- Closes the dry motor box of a pool robot, houses the pump motor and carries the pump's shroud. Water to 2 m deep: 20 kPa.
- Datum: pump axis and the box's sealing face; x forward, h up, mm.
- Box: opening 89 x 229, centred at x -6; flange 120 x 260 with a 3 mm cord in a 2.4 groove and ten 3.5 screws.
- Pump motor: 68 across, 76 long, mounting face at h 70, shaft up. Pilot 19, four M4 on a 40 circle for sealing screws with an O-ring under each head, 8 mm shaft, two seals 8 x 22 x 5.
- Shroud: three legs at h 85, 3.5 screws on a radius of 30.5. Its lower edge is at h 93, and water enters below it; a 12 mm finger must not.
- Cable socket: M16 thread at x 18, 88 to the right, with a 19 mm hexagon above the lid.
- Cable clip: 3.5 screw at x -36.5, 44 to the right, on a seat at h 15.
- Filter basket: in front of the lid, its rear wall beyond x 61. It is lowered in by hand and may swing against the lid; with it out, a hand in its well reaches the pump's inlet.
- 20,000 a year.

The motor is taller than the box, so the lid grows a tower around it, 69.5 mm inside with 2.5 mm walls and a 3 mm roof that takes its screws. Glass-filled PP is stiff and takes up no water, so the sealing face stays flat.

The plate is 3 mm thick. Ribs 6 mm high divide it into panels no more than 50 mm across, which see about 0.02 x 50² / (2 x 3²) = 3 MPa at 2 m.

Over the roof a 27 mm boss holds both seals against a shoulder. Its seat is reamed after moulding, since a drafted bore wouldn't seal. Three bosses carry the shroud's legs, and fifteen fins between them leave gaps under 11 mm, so water passes and a finger doesn't.

A lip centres the lid in the box. Two ribs beside the socket's hole keep the socket from turning when its nut is tightened.

CAD program (CadQuery, mm):

```python
"""Box lid. The origin lies 78 in front of the pump's axis and 78 above the sealing face; u forward, y left, h up."""

import math
import cadquery as cq

WALL = 2.5
DRAFT = 0.6
SEAM = 0.5  # gap between the fins and the shroud's lower edge
SIDES = (1, -1)  # left, right


def lean(length, angle=DRAFT):
    return abs(length) * math.tan(math.radians(angle))


def polar(r, angle, about=(0, 0)):
    return about[0] + r * math.cos(math.radians(angle)), about[1] + r * math.sin(math.radians(angle))


FIXING = {2.9: (2.3, 3.2, 6), 3.5: (2.8, 3.9, 7.2), 4.2: (3.3, 4.6, 8.4)}
GUIDE_Y = 52
PUMP_U = -78
PUMP_FACE = -8
PUMP_D = 68
PUMP_PCD = 40
PILOT_D = 19
SEAL_D, SEAL_W, SEALS, SEAL_SHOULDER = 22, 5, 2, 3.5  # two shaft seals 8 x 22 x 5 with grease between them, in a bore reamed to H8 as for DIN 3760
SEAL_LEAD_IN = 0.3
MOTOR_Y = 114
BOX_U = (-128, -40)
BOX_R = 3
BOX_FLOOR = -129
BOX_TOP = -78
BOX_LID_T = 3
FLANGE_W = 15.5
BOX_SCREW_AT, BOX_SCREW_Y, BOX_SCREW_U = 11.3, (-100, -33, 33, 100), (-76,)
SHROUD_H = (15, 47)
SHROUD_SEAT = 7
SHROUD_SCREW_R = 30.5
SHROUD_LEGS = 3
GUARD_FINS, GUARD_R, GUARD_T = 18, (31.5, 36.8), 2
SOCKET_AT = (-60, -88)
CLIP_AT = (-114.5, -44)
CLIP_SEAT = -63


def pin(at, d, start, end, angle=DRAFT):
    """A round boss or core pin along z: d across at its tip (end), thicker by its draft at its root (start)."""
    root, along = cq.Vector(*at, start), cq.Vector(0, 0, end - start)
    if not angle:
        return cq.Workplane(obj=cq.Solid.makeCylinder(d / 2, abs(end - start), root, along))
    return cq.Workplane(obj=cq.Solid.makeCone(d / 2 + lean(end - start, angle), d / 2, abs(end - start), root, along))


def pilot_hole(at, d, mouth, end):
    """The cored hole for a thread-forming screw of diameter d; it has its size half way down."""
    return pin(at, FIXING[d][0] - lean(end - mouth), mouth, end)


def slab(u0, u1, y0, y1, start, end, r=0, angle=DRAFT):
    """A rib or block along z with corners of radius r: these sizes at its tip (end), larger by its draft at its root."""

    def outline(h, g):
        sketch = cq.Sketch().rect(abs(u1 - u0) + 2 * g, abs(y1 - y0) + 2 * g)
        if r:
            sketch = sketch.vertices().fillet(r + g)
        return sketch.moved(cq.Location(cq.Vector((u0 + u1) / 2, (y0 + y1) / 2, h)))

    grow = lean(end - start, angle)
    return cq.Workplane("XY").placeSketch(outline(start, grow), outline(end, 0)).loft(ruled=True)


def guide_rib(points, y):
    """A thin upright rib at y with that outline of (u, h)."""
    (u0, u1), (low, high) = ((min(c), max(c)) for c in zip(*points))
    bar = cq.Workplane("XZ", origin=(0, y + 3, 0)).polyline(points).close().extrude(6)
    return bar.intersect(slab(u0 - 1, u1 + 1, y - 0.6, y + 0.6, low, high))


def both(shape):
    return shape.mirror("XZ", union=True)


def paired(points):
    return [(u, side * y) for u, y in points for side in SIDES]


SEAL_END = SEAL_SHOULDER + SEALS * SEAL_W + SEAL_LEAD_IN
BOX_GROW = lean(BOX_TOP - BOX_FLOOR)
BOX_SCREWS = ([(u + side * (BOX_SCREW_AT + BOX_GROW), y) for u, side in zip(BOX_U, (-1, 1)) for y in BOX_SCREW_Y]
              + paired((u, MOTOR_Y + BOX_SCREW_AT + BOX_GROW) for u in BOX_SCREW_U))
PUMP_SCREWS = [polar(PUMP_PCD / 2, 45 + 90 * k) for k in range(4)]
SHROUD_ANGLES = [360 * k / SHROUD_LEGS for k in range(SHROUD_LEGS)]


def box_plan(out, start, end, angle=DRAFT):
    """A block that stands out from the motor box's inside by out."""
    return slab(BOX_U[0] - out, BOX_U[1] + out, -MOTOR_Y - out, MOTOR_Y + out, start, end, BOX_R + out, angle)


def seal_bore(at, face):
    """It takes a motor's pilot, whose face lies at face, and the shaft seals, which stop on the shoulder that the drill's point leaves."""
    end, shoulder = face + SEAL_END, face + SEAL_SHOULDER
    cone = pin(at, PILOT_D, shoulder, shoulder - lean((SEAL_D - PILOT_D) / 2, 31), 59)
    return (
        pin(at, PILOT_D, face, end, 0)
        .union(cone)
        .union(pin(at, SEAL_D, shoulder, end, 0))
        .union(pin(at, SEAL_D, end, end - SEAL_LEAD_IN, 45))
    )


def tower(w):
    """The room for the pump motor, or what lies w outside it."""
    return pin((PUMP_U, 0), PUMP_D + 1.5 + 2 * w, BOX_TOP, PUMP_FACE + w * BOX_LID_T / WALL)


SOCKET_D = 16
SOCKET_SEAL = (16.1, 20, 1)

top, roof = BOX_TOP + BOX_LID_T, PUMP_FACE + BOX_LID_T
lid = box_plan(BOX_GROW + FLANGE_W, BOX_TOP, top, 0).union(tower(WALL))
lid = lid.union(box_plan(BOX_GROW - 0.3, BOX_TOP, BOX_TOP - 2.5, 3).cut(box_plan(BOX_GROW - 2, BOX_TOP - 3, BOX_TOP + 1, 3)))  # the lip that centres it

# Ribs against the water's pressure
lid = lid.union(box_plan(4.5, top, top + 6).cut(box_plan(2.7, top + 7, top - 1)))
lid = lid.union(both(slab(BOX_U[0] - 3.5, BOX_U[1] + 3.5, 62, 63.8, top, top + 6)))
lid = lid.union(both(slab(PUMP_U - 9, PUMP_U - 7.2, 30, MOTOR_Y + 3.5, top, top + 6)))

# Two ribs keep the socket from turning, and two ramps turn a swinging basket away
u, y = SOCKET_AT
for side in SIDES:
    lid = lid.union(slab(u - 6, u + 6, y + side * (SOCKET_SEAL[1] / 2 + 0.1), y + side * (SOCKET_SEAL[1] / 2 + 2), top, top + 4))
edge = BOX_U[1] + BOX_GROW + FLANGE_W
lid = lid.union(both(guide_rib([(BOX_U[1] - 3, top), (edge, top), (edge, top + 1), (BOX_U[1], top + 30), (BOX_U[1] - 2, top + 30)], GUIDE_Y)))

lid = lid.union(pin((PUMP_U, 0), SEAL_D + 5, roof, PUMP_FACE + SEAL_END))
shroud_screws = [polar(SHROUD_SCREW_R, a, (PUMP_U, 0)) for a in SHROUD_ANGLES]
for at in shroud_screws:
    lid = lid.union(pin(at, FIXING[3.5][2], roof, SHROUD_SEAT))
lid = lid.union(pin(CLIP_AT, FIXING[3.5][2] + 0.6, top, CLIP_SEAT))

# Fins between the shroud's legs keep a finger in the basket's well from the impeller
fin = slab(*GUARD_R, -GUARD_T / 2, GUARD_T / 2, roof, SHROUD_H[0] - SEAM)
for k in range(GUARD_FINS):
    if k % (GUARD_FINS // SHROUD_LEGS):
        lid = lid.union(fin.rotate((0, 0, 0), (0, 0, 1), 360 * k / GUARD_FINS).translate((PUMP_U, 0, 0)))

lid = lid.cut(tower(0)).cut(seal_bore((PUMP_U, 0), PUMP_FACE)).cut(pin(SOCKET_AT, SOCKET_D + 0.2, BOX_TOP, top, 0))
lid = lid.cut(cq.Workplane("XY", origin=(PUMP_U, 0, PUMP_FACE)).pushPoints(PUMP_SCREWS).circle(4.3 / 2).extrude(BOX_LID_T))
lid = lid.cut(cq.Workplane("XY", origin=(0, 0, BOX_TOP)).pushPoints(BOX_SCREWS).circle(FIXING[3.5][1] / 2).extrude(BOX_LID_T))
for at in shroud_screws:
    lid = lid.cut(pilot_hole(at, 3.5, SHROUD_SEAT, roof))
lid = lid.cut(pilot_hole(CLIP_AT, 3.5, CLIP_SEAT, top))

result = lid
```
